A tray runs along a belt between two adjustable side guides. Two rods like this hold the front guide and let it move in and out.

Distances are from the guide's back, with the guide fully open.
- The guide's back has a slot 8.2 mm wide. Behind its 2 mm lip sits an M6 nut, 4.5 mm thick; the slot's floor is 7 mm in.
- A clamp with a 12 mm bore grips the rod from 56 to 78 mm.
- The guide must move at least 75 mm inward with the rod still reaching right through the clamp.
- The rod may reach 180 mm at most.
- A hand on the guide can load one rod sideways with 50 N, at any setting.
- Tightened by hand tool; spills and daily wiping.
- 120 a year.

Travel sets the length. The clamp ends at 78 mm, and a 162 mm rod leaves 84 mm to feed inward. At that setting the guide stands 140 mm from the clamp, so 50 N gives 7 N·m, or 41 MPa in a 12 mm rod.

The guide end is a 6 mm threaded stud, 6.5 mm long. That fills lip and nut together and stops 0.5 mm short of the slot's floor, so the shoulder clamps before the stud bottoms. The 12 mm shoulder overlaps the 8.2 mm slot by 1.9 mm each side.

I turn it in one piece from stainless 303, which cuts well and needs no coating to rub off in the clamp. A flat near the outer end, 7 mm long and 1.5 mm deep, gives a tool some grip. The outer end is chamfered to enter the clamp.

CAD program (CadQuery, mm):

```python
"""Front guide rod."""

import cadquery as cq

POST_D = 12
GUIDE_ROD_L = 162
STUD_L, ROD_FLAT_L, ROD_FLAT_DEEP, ROD_FLAT_OFF = 6.5, 7, 1.5, 10


def turned(*steps):
    """A round piece, from the (diameter, z) corners of its half section."""
    return (
        cq.Workplane("XZ")
        .polyline([(d / 2, z) for d, z in steps])
        .close()
        .revolve(360, (0, 0), (0, 1))
    )


length = GUIDE_ROD_L
rod = turned((0, -STUD_L), (4.6, -STUD_L), (6, 0.7 - STUD_L), (6, 0), (POST_D, 0), (POST_D, length - 0.5), (POST_D - 1, length), (0, length))
flat = (
    cq.Workplane("XY")
    .box(POST_D, 2 * POST_D, ROD_FLAT_L, centered=(False, True, True))
    .translate((POST_D / 2 - ROD_FLAT_DEEP, 0, length - ROD_FLAT_OFF))
)

result = rod.cut(flat)
```
